- Drives the ball-screw nut that lifts a robot's tool, and holds the rubber pad that ends the downward stroke.
- Datum: nut axis and the nut's upper end face.
- Nut: 36 mm across, six M3 threads on a 26 mm circle. The 16 mm screw shaft slides through.
- Belt: 5GT, 9 mm wide, from 2.5 mm below the face to 6.5 mm above, from a 28-tooth motor pulley at 1:1.
- Pad: urethane washer, nominally 35 mm outside but 0.3 mm oversize for a press fit, 17 mm bore, 4 mm thick. It turns with the nut and must stay put without glue. A 25 mm washer on the shaft comes down on it, and does not turn with the nut.
- Below: screw heads on a 56 mm circle, reaching to 6 mm under the face.
- Loads: 0.96 N m peak at the nut; 315 N thrust on the pad, an estimated 5 kN for an instant in a hit at full speed; the washer's drag on the pad, 2 N m at stall and an estimated 34 N m in such a hit; 40 N belt tension a span.
- 200 a year.

At 1:1 the pulley has 28 teeth, 43.4 mm across their tips. Nut and pad both have to fit inside that, so the walls decide the shape. A 36 mm pilot, 4 mm deep, leaves 1.8 mm under the grooves, and the pad's 35 mm recess leaves 2.3 mm. At 0.96 N m the belt pulls only 0.96 / 0.0223 = 43 N, so this is enough in milled 6061.

The recess is 3.5 mm deep for a 4 mm pad. The pad is pressed in and stands 0.5 mm proud, so the washer meets rubber first. The 4 mm web behind it passes the thrust straight to the nut's face. The 5 kN of a hit still needs a test, since the squeezed pad also presses on the thin rim. The M3 screws are countersunk so that the pad lies flat over them. In a hit the washer's drag loads them with 34 / (6 x 0.013) = 436 N each, about 87 MPa in shear, which is little for steel screws.

The shaft clears its 17 mm bore by 0.5 mm all round. One flange under the teeth, 48 mm across, holds the belt up and clears the screw heads below by 2 mm.

CAD program (CadQuery, mm):

```python
"""Lift pulley. The nut's upper end face, the brief's datum, is at z = 71."""

import math
import cadquery as cq


class Teeth:
    """Toothed rim for a 5GT timing belt."""

    def __init__(self, count):
        self.count = count

    @property
    def d(self):
        return self.count * BELT_PITCH / math.pi - 2 * PITCH_LINE

    @property
    def pcd(self):
        """The circle on which the grooves' round bottoms are centred."""
        return self.d - 2 * GROOVE_DEPTH + GROOVE_D


class Pulley:
    """Driven pulley: a flange under its teeth, a pilot bore up to the seat, and a web with a recess over it."""

    def __init__(self, teeth, low, top, pilot, seat, web, bore, recess):
        self.teeth = teeth
        self.low = low
        self.top = top
        self.pilot = pilot
        self.seat = seat
        self.web = web
        self.bore = bore
        self.recess = recess


CLEAR = {3: 3.4, 4: 4.5, 5: 5.5, 6: 6.6, 8: 9.0}
M3_SINK = (6.8, 1.7)
LEAD_IN = 0.5
BELT_PITCH = 5
PITCH_LINE = 0.57
GROOVE_D, GROOVE_DEPTH, TIP_R = 3, 1.93, 0.55
RIM, RIM_T = 2.3, 1  # a pulley's flange: height over the teeth, thickness
LIFT_TEETH = Teeth(28)
NUT_HUB = 36
SCREW_NUT_TOP = 71
SCREW_PCD = 26
NUT_WEB = 4
LIFT_PULLEY = Pulley(LIFT_TEETH, 67, 78.5, NUT_HUB, SCREW_NUT_TOP, SCREW_NUT_TOP + NUT_WEB, 17, 35)


def level(z):
    return cq.Workplane("XY", origin=(0, 0, z))


def toothed(teeth):
    """The rim of a 5GT pulley: round-bottomed grooves that flare into rounded tips."""
    return (
        cq.Sketch()
        .circle(teeth.d / 2)
        .parray(teeth.pcd / 2, 0, 360, teeth.count)
        .circle(GROOVE_D / 2, mode="s")
        .reset()
        .vertices()
        .fillet(TIP_R)
        .reset()
    )


p = LIFT_PULLEY
sink_d, sink_depth = M3_SINK
sink_angle = 2 * math.degrees(math.atan((sink_d - CLEAR[3]) / 2 / sink_depth))

pulley = (
    level(p.low)
    .placeSketch(toothed(p.teeth))
    .extrude(p.top - p.low)
    .copyWorkplane(level(p.low))
    .circle(p.teeth.d / 2 + RIM)
    .extrude(RIM_T)
    .copyWorkplane(level(p.low))
    .circle(p.pilot / 2)
    .cutBlind(p.seat - p.low)
    .copyWorkplane(level(p.seat))
    .circle(p.bore / 2)
    .cutBlind(p.web - p.seat)
    .copyWorkplane(level(p.web))
    .circle(p.recess / 2)
    .cutBlind(p.top - p.web)
    .faces("<Z")
    .edges(cq.selectors.RadiusNthSelector(0))
    .chamfer(LEAD_IN)
    .copyWorkplane(level(p.web))
    .polarArray(SCREW_PCD / 2, 0, 360, 6)
    .cskHole(CLEAR[3], sink_d, sink_angle, depth=NUT_WEB)
)

result = pulley
```
